Beside an excavator's seat, on the driver's right, a gap between the seat well and the outer side cover has to be closed. The closing part also carries two switches and a buzzer. Sizes are from the slewing axis, the machine's middle and the ground.

- Well side: outer face 403.4 mm from the middle. Its edge rises at 60 mm behind the axis from 715 to 985 mm, slopes to 455 mm behind at 1,265 mm, then runs level to 530 mm behind.
- Side cover: inner face 468 mm from the middle as far back as 212 mm; from 244 mm on, 488 mm.
- Devices: 22 mm threads, heads up to 36 mm wide, ring nuts of 29 mm, 48 mm deep behind the panel. The seated driver must tell them apart by hand.
- Rain, knees and elbows. 300 a year.

Three flat faces follow the well's edge: an upright, a slope and a short level top. One strip of 1.9 mm DC01 steel makes all three, laser-cut with its holes and folded twice. It is welded along the well side and painted.

The bends have 12 mm outside radii, kind to knees.

The strip is 84 mm wide at the top and 63 mm at the front, where the side cover steps in. The change slants, as the cover's does. It stops 0.5 mm short of the cover at the top and 2 mm at the front, so the cover can come off.

The devices sit on the slope, at the driver's side. Their 22.5 mm holes are 55 mm apart, which leaves at least 19 mm between the widest heads. They lie near the middle of the narrow part, so ring nuts clear both edges.

CAD program (OpenSCAD, mm):

```openscad
// Right shoulder.

$fn = 96;

T2 = 1.9;
T3 = 3.42;
T5 = 4.76;
BLOCK_LENGTH = 20;
HALF = 490;
FLOOR_Z = 710;
HOOD_Z = 1265;
FLOOR_TOP = FLOOR_Z + T5;
WALL_X = HALF - T2 - BLOCK_LENGTH;  // inner face of the side cover, where it steps in
STAND_Y = 60;
STAND_BACK = 530;
WELL_HALF = 400;
SLOPE = [[STAND_Y, 985], [455, HOOD_Z]];  // of the shoulders beside the seat
PANEL = [["Width switch", 70], ["Coupler switch", 125], ["Buzzer", 180]];  // up the right shoulder
PANEL_X = -432;
BEND = 12;  // outer radius of the folds
eps = 0.01;

// The space under the shoulder, drawn in y and z, past both ends of the sheet.
module envelope() {
    past = 2 * BEND;
    polygon([
        [STAND_BACK + past, HOOD_Z],
        SLOPE[1],
        SLOPE[0],
        [STAND_Y, FLOOR_TOP - past],
        [STAND_BACK + past, FLOOR_TOP - past]
    ]);
}

// The section of the folded sheet, in y and z.
module folded() {
    intersection() {
        difference() {
            offset(r = BEND) offset(delta = -BEND) envelope();
            offset(r = BEND - T2) offset(delta = -BEND) envelope();
        }
        translate([STAND_Y, FLOOR_TOP])
            square([STAND_BACK - STAND_Y, HOOD_Z - FLOOR_TOP]);
    }
}

// Puts x across and y up the slope, with z out of the sheet.
module on_shoulder_top() {
    rise = SLOPE[1] - SLOPE[0];
    translate([0, SLOPE[0][0], SLOPE[0][1]])
        rotate([atan2(rise[1], rise[0]), 0, 0])
            children();
}

module left_shoulder() {
    difference() {
        translate([WELL_HALF + T3, 0, 0])
            rotate([90, 0, 90])
                linear_extrude(height = HALF - T2 - 0.5 - WELL_HALF - T3)
                    folded();
        // narrower where the side cover steps in
        on_shoulder_top()
            translate([0, 0, -400])
                linear_extrude(height = 400 + 1)
                    polygon([[WALL_X - 2, -400], [HALF, -400], [HALF, 235], [WALL_X - 2, 195]]);
    }
}

difference() {
    mirror([1, 0, 0]) left_shoulder();
    on_shoulder_top()
        for (item = PANEL)
            translate([PANEL_X, item[1], -T2 - eps])
                cylinder(d = 22.5, h = T2 + 2 * eps);
}
```
